A robot vacuum's owner lifts this part out from above to empty it; it must keep at least 45 ml of dirt. In mm from the floor and the robot's centre, y ahead: it passes an opening in the shell, x ±34.8 and y 4 to 42.3, less the left rear corner up to x -17.5, y 21.5. Its corners have radii of 7.3 in front, 10.5 at the right rear, 9.5 at the inner corner on the left and 3.8 at the two beside that. The opening's ledge is at 56.5, and a lid closes above, its underside a dome of radius 1435 that is 60 high over the robot's centre. Air at 1 l/s enters at (0, 37) from a soft spigot, 40.2 × 7.6 at height 7.8, which tapers at 15 degrees to 10.9. The dirt sinks at 4 m/s. Air leaves rearward to a duct face that lies at y 5.8 at height 22.7 and whose top leans rearward by 5 degrees, through a 2 thick foam gasket with an opening of 31 × 8 at x 5, height 22.7. A felt filter, 36 × 48.5 × 2, goes inside. 100,000 a year.

To hold the most dirt, the bin fills the shell's opening and hangs by a rim on the ledge. Walls are 1.3 mm of ABS, moulded with one slide for the outlet. The front wall, where the chimney runs into it, thickens upward from 1.9 mm above the inlet to 2.6 mm, as both its faces need draft. Round the conical inlet the walls thin to about 1 mm.

The air must rise faster than the dirt sinks, so a chimney of 38 × 5.4 mm goes up from the inlet: 1 l/s through 203 mm² is 4.9 m/s, and more toward its narrower top. It opens 39 mm above the bin's floor, under a slanted roof that throws dirt rearward. About 14 cm² beside it at that height keeps 55 ml.

The rear wall leans by 5 degrees like the duct. The gasket therefore passes the opening freely and is squeezed only as the bin goes home. Four wedge-shaped ribs hold the filter off that wall, so air passes most of the felt. A fin 15 mm long, with 22 mm for a finger on each side, is the grip.

The part in FreeCAD (millimetres):

```python
"""Dust bin."""

import math
import FreeCAD as App
import Part
from FreeCAD import Vector

THIN = 1.5  # inner mouldings
DRAFT = 0.7  # ribs, bosses and bores
LEAST_DRAFT = 0.55  # seams, bearings and screw holes
CORNER_R, ROOT_R = 0.7, 0.35  # inside corners: between walls, and at the roots of ribs
RIM_R = 107
RIM_Z = 54.5
CROWN_Z = 58.5
DOME_R = (RIM_R**2 + (CROWN_Z - RIM_Z) ** 2) / (2 * (CROWN_Z - RIM_Z))
PLATEAU_H = 3
LEDGE_Z = 56.5
FILLER = (-27, 12)
TONGUE_R = 9.2
SLOT_Y = 37
CHIMNEY_W, CHIMNEY_L, CHIMNEY_Z, ROOF_Z = 38, 5.4, 49, 52.8  # the bin keeps 55 ml under the chimney's top
BIN_W, BIN_REAR, BIN_FRONT, BIN_Z, BIN_WALL, BIN_SLOPE, BIN_GAP = 69, 4.3, 42, 8.3, 1.3, 5, 0.3
BIN_FRONT_R, BIN_REAR_R, BIN_R, GRIP_X, GRIP_L = 7, 10.2, 3.5, 8, 15
SOCKET_DEPTH = 3
SPIGOT_TAPER = 15
FILTER_STANDOFF = 4
FILTER_RIBS = 4
OUTLET_X, OUTLET_W, OUTLET_H, OUTLET_Z, FILTER_W, FILTER_H, FILTER_T = 5, 31, 8, 22.7, 36, 48.5, 2


def lean(height, angle=DRAFT):
    return height * math.tan(math.radians(angle))


ABOVE = CROWN_Z + PLATEAU_H + 1


def place(x, y, z, turn=0):
    """A placement turned about the x axis."""
    return App.Placement(Vector(x, y, z), App.Rotation(Vector(1, 0, 0), turn))


def turns(corners):
    """Each right-angled corner's point and radius, and the directions in which the outline reaches and leaves it."""
    points = [Vector(x, y, 0) for x, y, r in corners]
    following = points[1:] + points[:1]
    return [(p, corners[i][2], (p - points[i - 1]).normalize(), (following[i] - p).normalize())
            for i, p in enumerate(points)]


def rounded(corners, grow=0):
    """The counterclockwise (x, y, radius) corners of an outline, grown by so much."""
    grown = []
    for p, r, d1, d2 in turns(corners):
        side = d1.cross(d2).z  # 1 at outer corners, -1 at inner ones
        q = p + (d1 - d2) * (side * grow)
        grown.append((q.x, q.y, r + side * grow if r else 0))
    return grown


def wire(corners, z):
    """The outline at height z."""
    arcs = []
    for p, r, d1, d2 in turns(corners):
        p = p + Vector(0, 0, z)
        arcs.append((p - d1 * r, p + (d2 - d1) * (r * (1 - math.sqrt(0.5))), p + d2 * r))
    edges = []
    for i, (start, middle, end) in enumerate(arcs):
        edges.append(Part.LineSegment(arcs[i - 1][2], start).toShape())
        if corners[i][2]:
            edges.append(Part.Arc(start, middle, end).toShape())
    return Part.Wire(edges)


def prism(corners, root, tip, draft=DRAFT):
    """The outline at height root, drawn to height tip and narrowing on the way."""
    if not draft:
        return Part.Face(wire(corners, root)).extrude(Vector(0, 0, tip - root))
    narrowed = rounded(corners, -lean(abs(tip - root), draft))
    return Part.makeLoft([wire(corners, root), wire(narrowed, tip)], True, True)


def plate(w, l, r=0, at=(0, 0)):
    """A rectangle with corners of radius r."""
    x, y = at
    return [(x - w / 2, y - l / 2, r), (x + w / 2, y - l / 2, r), (x + w / 2, y + l / 2, r), (x - w / 2, y + l / 2, r)]


def beneath(piece, plane):
    """What is left of the piece under the placement's xy plane."""
    half = Part.makeBox(300, 300, 150, Vector(-150, -150, 0))
    return piece.cut(half.transformed(plane.toMatrix()))


def along(edge, t):
    """The point at this fraction of the edge."""
    return edge.valueAt(edge.FirstParameter + t * (edge.LastParameter - edge.FirstParameter))


def level(edges, z):
    """Those of the edges that lie flat at this height."""
    return [e for e in edges if all(abs(along(e, t).z - z) < 0.001 for t in (0, 0.5, 1))]


def new_edges(piece, *before):
    """The edges in which the faces of the earlier shapes meet each other."""
    old = Part.Compound([e for shape in before for e in shape.Edges])
    return [e for e in piece.Edges
            if any(Part.Vertex(along(e, t)).distToShape(old)[0] > 0.001 for t in (0.4, 0.6))]


def dome(grow):
    """All that lies under the domed top, grown by so much."""
    return Part.makeSphere(DOME_R + grow, Vector(0, 0, CROWN_Z - DOME_R), Vector(0, 1, 0), -8, 8, 360)


def bin_outline(grow=0):
    side, notch = BIN_W / 2, TONGUE_R + 2 * BIN_GAP
    x, y = FILLER[0] + notch, FILLER[1] + notch
    return rounded([(side, BIN_REAR, BIN_REAR_R), (side, BIN_FRONT, BIN_FRONT_R), (-side, BIN_FRONT, BIN_FRONT_R), (-side, y, BIN_R), (x, y, notch),
                    (x, BIN_REAR, BIN_R)], grow)


FILTER_Z = BIN_Z + BIN_WALL


def chimney_outline(grow=0, ahead=0):
    return plate(CHIMNEY_W + 2 * grow, CHIMNEY_L + 2 * grow + ahead, 1.5 + grow, (0, SLOT_Y + ahead / 2))


def inlet_taper(z):
    """How much the bin's conical inlet is wider than the chimney on each side at this height."""
    return lean(BIN_Z + SOCKET_DEPTH - z, SPIGOT_TAPER)


def bin_wall_y(z, depth=0):
    """The bin's rear wall slopes: the gasket lies within the rim's outline, and is wedged on the duct only as the bin goes home."""
    return BIN_REAR + lean(LEDGE_Z - z, BIN_SLOPE) + depth


def on_bin_wall(z, depth=0):
    """A place on that wall, depth inside its outer face; local +z points rearward, local +y up."""
    return place(OUTLET_X, bin_wall_y(z), z, 90 + BIN_SLOPE) * place(0, 0, -depth)


def bin_outlet(length=BIN_WALL + 1.2):
    inside = place(OUTLET_X, bin_wall_y(OUTLET_Z, BIN_WALL + 0.6), OUTLET_Z, 90)
    return prism(plate(OUTLET_W, OUTLET_H, 1.5), 0, length, 0).transformed(inside.toMatrix())


def bin_body(inset, top, foot):
    solid = prism(bin_outline(lean(top - LEDGE_Z, LEAST_DRAFT) - inset), top, foot, LEAST_DRAFT)
    return beneath(solid, on_bin_wall(OUTLET_Z, inset + 0.1))


def chimney(grow=0):
    """The narrow way up from the inlet; its slanted roof throws the dirt rearward, and leaves about 1.5 mm at the rear open from above. Grown, its outside,
    which runs into the bin's front wall."""
    riser = prism(chimney_outline(grow + lean(SOCKET_DEPTH + 1, LEAST_DRAFT), 3 * grow), BIN_Z - 1, LEDGE_Z - 1, LEAST_DRAFT)
    riser = beneath(riser, place(0, SLOT_Y, ROOF_Z, -45) * place(0, 0, grow))
    return riser.cut(prism(plate(BIN_W, CHIMNEY_L + 2, 0, (0, SLOT_Y - CHIMNEY_L + 1)), LEDGE_Z, CHIMNEY_Z, 3))


FILTER_FOOT_Y = bin_wall_y(FILTER_Z, BIN_WALL + FILTER_STANDOFF)
FILTER_TILT = BIN_SLOPE + math.degrees(math.asin((FILTER_STANDOFF - 0.15) / FILTER_H))
FILTER_PLACE = place(OUTLET_X, FILTER_FOOT_Y, FILTER_Z, FILTER_TILT) * place(0, 0, FILTER_H / 2, -90)


def make_bin():
    """The filter leans on wedge-shaped ribs, so that the fan draws through most of it. Two fingers have 22 mm on each side of the grip."""
    root, pitch, foot = FILTER_Z - 0.5, (FILTER_W - 1.6) / (FILTER_RIBS - 1), FILTER_FOOT_Y + FILTER_T + 0.65
    left, right, grip_y = OUTLET_X - FILTER_W / 2, OUTLET_X + FILTER_W / 2, SLOT_Y - CHIMNEY_L / 2 - 0.2

    felt = prism(plate(2 * FILTER_W, 2 * FILTER_H), 0, 15, 0).transformed(FILTER_PLACE.toMatrix())
    seats = []
    for k in range(FILTER_RIBS):
        rib = plate(2.2, FILTER_FOOT_Y + 1 - BIN_REAR, 0, (left + 0.8 + k * pitch, (FILTER_FOOT_Y + 1 + BIN_REAR) / 2))
        seats.append(prism(rib, root, FILTER_Z + FILTER_H - 8).cut(felt))
    seats.append(prism(plate(FILTER_W + 1, BIN_WALL, 0, (OUTLET_X, foot)), root, FILTER_Z + 3))
    for x in (left - 0.3, right + 0.3):  # they pinch the felt's edges
        seats.append(prism(plate(1.4, foot + 1 - BIN_REAR, 0, (x, (foot + 1 + BIN_REAR) / 2)), root, FILTER_Z + 12, LEAST_DRAFT))
    filter_seat = seats[0].multiFuse(seats[1:]).removeSplitter()

    body, riser = bin_body(BIN_WALL, ABOVE, FILTER_Z), chimney(BIN_WALL)
    room = body.cut(riser)
    room = room.makeFillet(CORNER_R, [e for e in new_edges(room, body, riser) if along(e, 0.5).z > FILTER_Z + 1])
    grip = prism(plate(2.2, GRIP_L, 0, (GRIP_X, grip_y - GRIP_L / 2)), root, LEDGE_Z + 2.5, LEAST_DRAFT)
    before, room = room, room.cut(grip)
    # the upright corners in which the grip meets the chimney
    room = room.makeFillet(CORNER_R, [e for e in new_edges(room, before, grip) if e.BoundBox.ZLength > 3])
    room = room.makeFillet(BIN_WALL / 2, level(room.Edges, FILTER_Z))
    before, room = room, room.cut(filter_seat)
    room = room.makeFillet(ROOT_R, new_edges(room, before, filter_seat))

    rim = prism(bin_outline(), LEDGE_Z, ABOVE).common(dome(PLATEAU_H - THIN))
    flange = prism(bin_outline(BIN_WALL), LEDGE_Z, LEDGE_Z + BIN_WALL, 0)
    dust_bin = bin_body(0, LEDGE_Z, BIN_Z).multiFuse([rim, flange]).removeSplitter()
    dust_bin = dust_bin.cut([room, chimney(), bin_outlet()])
    inlet = prism(chimney_outline(inlet_taper(BIN_Z)), BIN_Z, BIN_Z + SOCKET_DEPTH + 0.5, SPIGOT_TAPER)
    return dust_bin.cut(inlet).removeSplitter()


result = make_bin()
Part.show(result)
```
